When the owner of a robot vacuum clears hair from the brush roller, the roller's idle bearing should come out with it, without tools. Design the block that holds this bearing.

Take the roller axis as datum. In the brush tray, the block slides up between two guides, 14.8 mm apart at the axis, against a stop 7.05 mm above the axis, which begins 2 mm from the roller's end cap. The snap-on guard then closes the space 12 mm below the axis. Along the axis there are 5.2 mm between the roller's end cap and the tray's end wall. The roller's 3 mm steel pin reaches 4 mm into that space and runs in a bronze bush of 3 × 6 × 4.

The roller turns at 1,200 rpm and loads the bush with about 5 N at most. Dust and hair come from the roller's side only, where a felt washer 17 mm across sits round the end cap's boss and ends 0.1 mm short of its face. Volume: 50,000 a year.

The block has to slide out easily after months in dust, yet hold the bush in place. I make it of acetal, which slides in the tray's guides without sticking.

It is 14 mm wide, 19 mm high and 4.9 mm thick, so it has about 0.4 mm of play at each side and 0.3 mm along the axis. Its top corners are rounded to 5 mm and find the way between the guides when the owner pushes the roller back. The bush is pressed into a 5.92 mm bore, whose closed end stops it. The bore is open toward the roller, where the hair comes from. The felt washer covers it there but leaves a gap of 0.1 to 0.4 mm, so some hair can still wind onto the pin; the owner then draws the block off the pin and clears it.

Below the bore a pocket cores out the thick foot, which would otherwise sink as it cools. The mould has two plain halves, with the gate on the block's top edge, right at the open face, so that its vestige stays clear of the stop.

CAD program (FreeCAD, mm):

```python
"""Bearing block. Comes down out of the tray with the roller. The origin is on the roller's axis, in the face toward the roller; y is up."""

import FreeCAD as App
import Part
from FreeCAD import Vector
import math

DRAFT = 0.7
ROLLER_Z = 19
TRAY_Z = 7


def outline(x0, x1, y0, y1, r_low, r_high, z):
    """A rectangular wire at z, its lower and upper corners rounded where they have a radius."""
    corners = []
    for x, y, r, angle in ((x0 + r_low, y0 + r_low, r_low, 180), (x1 - r_low, y0 + r_low, r_low, 270),
                           (x1 - r_high, y1 - r_high, r_high, 0), (x0 + r_high, y1 - r_high, r_high, 90)):
        corners.append([Vector(x + r * math.cos(math.radians(a)), y + r * math.sin(math.radians(a)), z)
                        for a in (angle, angle + 45, angle + 90)])
    edges = []
    for here, after, r in zip(corners, corners[1:] + corners[:1], (r_low, r_low, r_high, r_high)):
        if r:
            edges.append(Part.Arc(*here).toShape())
        edges.append(Part.LineSegment(here[2], after[0]).toShape())
    return Part.Wire(edges)


def prism(x0, x1, y0, y1, r_low, r_high, z0, z1):
    """The outline extruded from z0, where it has its size, to z1, with draft."""
    d = (z1 - z0) * math.tan(math.radians(DRAFT))
    start = outline(x0, x1, y0, y1, r_low, r_high, z0)
    end = outline(x0 + d, x1 - d, y0 + d, y1 - d,
                  r_low - d if r_low else 0, r_high - d if r_high else 0, z1)
    return Part.makeLoft([start, end], True, True)


foot = TRAY_Z - ROLLER_Z
part = prism(-7, 7, foot, 7, 0, 5, 0, 4.9)
part = part.cut(Part.makeCylinder(5.92 / 2, 5, Vector(0, 0, -1)))
part = part.cut(prism(-5, 5, foot + 2, -5.2, 1, 1, -1, 3))

result = part
Part.show(result)
```
